Low in the nose of a delivery robot, a depth camera looks up for whatever the load trays might strike. It needs a holder. Datum: midway between two M4 threads in the base plate, on the plate's top; y forward, z up.
- The M4 threads are at x ±30.
- Camera: 90 x 25 x 25 mm, 72 g. The middle of its back is at y 17.5, z 49.5, and it looks 20° above level.
- It has M3 threads in its back, 45 mm apart, and a USB-C plug in the middle between them.
- A bumper's lead passes in front: below z 30, stay behind y 30.
- The aim must survive years of door sills.
- 2,000 a year, indoors.

A strip with a single bend would be simplest, but the camera's back plane, carried straight down to the plate, lands at y 35.5, in the lead's way. So the strip has two bends: a foot on the plate, an upright web whose front face is at y 25, and 20° of lean from z 29 up to aim the camera.

It is 2 mm DC01, laser-cut, bent and zinc plated. The camera weighs under 1 N, so the sheet serves stiffness, not strength. At 76 mm wide, the strip leaves 8 mm from the foot holes' centres to its edges and stays hidden behind the 90 mm camera.

The two M3 holes are 3.4 mm. Between them an 18 x 12 mm opening lets the plug through, so the cable can be pulled with the camera in place.

CAD program (CadQuery, mm):

```python
"""Camera bracket, drawn where it sits in the robot: the datum between the M4 threads, on the plate's top, lies at (0, 232, 34)."""

import math
import cadquery as cq

CLEAR = {3: 3.4, 4: 4.5, 5: 5.5, 6: 6.6}  # ISO 273 medium clearance holes
BRACKET_T = 2
PLATE_Z = 30
PLATE_T = 4
FLOOR_Z = PLATE_Z + PLATE_T
SENSOR_Y, SENSOR_BRACKET, SENSOR_SCREW = 250, (96, 26, 88), (30, 232)
DEPTH_CAMERA, CAMERA_HOLES, LOW_CAMERA_Z = (90, 25, 25), 45, 92
LOW_CAMERA_Y, LOW_CAMERA_TILT = 273, 20  # it looks up at what the trays would strike
TILT = math.radians(LOW_CAMERA_TILT)
# The back of the camera: x across, y up, normal away from the camera
LOW_CAMERA = cq.Plane(
    origin=(
        0,
        LOW_CAMERA_Y - DEPTH_CAMERA[1] * math.cos(TILT),
        LOW_CAMERA_Z - DEPTH_CAMERA[1] * math.sin(TILT),
    ),
    xDir=(1, 0, 0),
    normal=(0, -math.cos(TILT), -math.sin(TILT)),
)


def side_view(up, out=0):
    """The (y, z) of a point on the camera's back plane, or out from it."""
    return LOW_CAMERA.toWorldCoords((0, up, out)).toTuple()[1:]


def camera_pattern():
    """Screw holes and plug opening behind a depth camera."""
    return (
        cq.Sketch()
        .rect(18, 12)
        .vertices()
        .fillet(3)
        .reset()
        .rarray(CAMERA_HOLES, 1, 2, 1)
        .circle(CLEAR[3] / 2)
        .reset()
    )


CAMERA_KNEE = side_view(-22)
CAMERA_BRACKET_LINE = [
    (SENSOR_Y - SENSOR_BRACKET[1], FLOOR_Z),
    (CAMERA_KNEE[0], FLOOR_Z),
    CAMERA_KNEE,
    side_view(DEPTH_CAMERA[2] / 2),
]
INNER_LINE = [
    (SENSOR_Y - SENSOR_BRACKET[1], FLOOR_Z + BRACKET_T),
    (CAMERA_KNEE[0] - BRACKET_T, FLOOR_Z + BRACKET_T),
    side_view(-22 + BRACKET_T * math.tan(TILT / 2), BRACKET_T),
    side_view(DEPTH_CAMERA[2] / 2, BRACKET_T),
]

bracket = (
    cq.Workplane("YZ")
    .polyline(CAMERA_BRACKET_LINE + INNER_LINE[::-1])
    .close()
    .extrude(SENSOR_SCREW[0] + 8, both=True)
)

# The sheet is bent at an inner radius of its thickness
for line, radius in ((CAMERA_BRACKET_LINE, 2 * BRACKET_T), (INNER_LINE, BRACKET_T)):
    for y, z in line[1:-1]:
        bracket = bracket.edges(cq.selectors.NearestToPointSelector((0, y, z))).fillet(radius)

bracket = bracket.cut(
    cq.Workplane(LOW_CAMERA).placeSketch(camera_pattern()).extrude(2 * BRACKET_T, both=True)
)

result = (
    bracket.copyWorkplane(cq.Workplane("XY", origin=(0, SENSOR_SCREW[1], FLOOR_Z + BRACKET_T)))
    .rarray(2 * SENSOR_SCREW[0], 1, 2, 1)
    .hole(CLEAR[4], BRACKET_T)
)
```
